We need the nut that swings a drone's landing leg up and down. Take the axis of its M4 x 0.7 screw as datum. A cheek plate stands on each side, from 9.1 to 12.1 mm out, with a slot 5.06 mm high along the screw; the nut travels 17 mm in these slots. Between the cheeks, the leg's fork has two jaws, each from 4.2 to 9 mm out, with a slot 6.06 mm wide. The fork turns through 75° round the nut as it travels.

Lifting takes 55 N along the screw; the gear motor can give 100 N, and 250 N at its peak. A hard landing puts 1,400 N across the screw, from the fork into the cheeks. Cheeks and fork are aluminium, and dust gets in. We need 400 a year.

The nut has to slide in two plates, let a fork turn on it and run on a steel screw, all with little care. Phosphor bronze suits all three contacts. It is turned from bar as one piece, 24 mm long.

The middle is 8 mm in diameter and 8 mm long, so it fits the 8.4 mm between the jaws and gives the cross thread about 10 turns. A 6 mm trunnion runs out on each side. It stays round where the fork turns on it.

From 9 mm outwards each trunnion has two flats, 5 mm apart, milled afterwards. They slide in the cheeks on faces instead of a line. In a hard landing each side takes 700 N on about 3.3 x 2.6 mm, or 80 MPa. The trunnion bends over 3.9 mm from jaw to cheek: 700 x 3.9 / 21 = 130 MPa, which hard-drawn bronze bears.

The model, in CadQuery:

```python
"""Retract nut."""

import cadquery as cq

HOLDER_W = 18
LEAD_D = 4
TRUNNION_D = 6
TRUNNION_FLATS = 5
TRUNNION_PROFILE = [
    (0, -12),
    (TRUNNION_D / 2 - 0.3, -12),
    (TRUNNION_D / 2, -12 + 0.3),
    (TRUNNION_D / 2, -4),
    (4, -4),
    (4, 4),
    (TRUNNION_D / 2, 4),
    (TRUNNION_D / 2, 12 - 0.3),
    (TRUNNION_D / 2 - 0.3, 12),
    (0, 12),
]

nut = cq.Workplane("XZ").polyline(TRUNNION_PROFILE).close().revolve(360, (0, 0), (0, 1))

# flats that slide in the cheeks
flats = (
    cq.Workplane("YZ")
    .pushPoints([(side * (TRUNNION_FLATS / 2 + 1), end * (HOLDER_W / 2 + 2)) for side in (-1, 1) for end in (-1, 1)])
    .rect(2, 4)
    .extrude(TRUNNION_D / 2, both=True)
)
lead = cq.Workplane("YZ").circle(LEAD_D / 2).extrude(5, both=True)

result = nut.cut(flats).cut(lead)
```
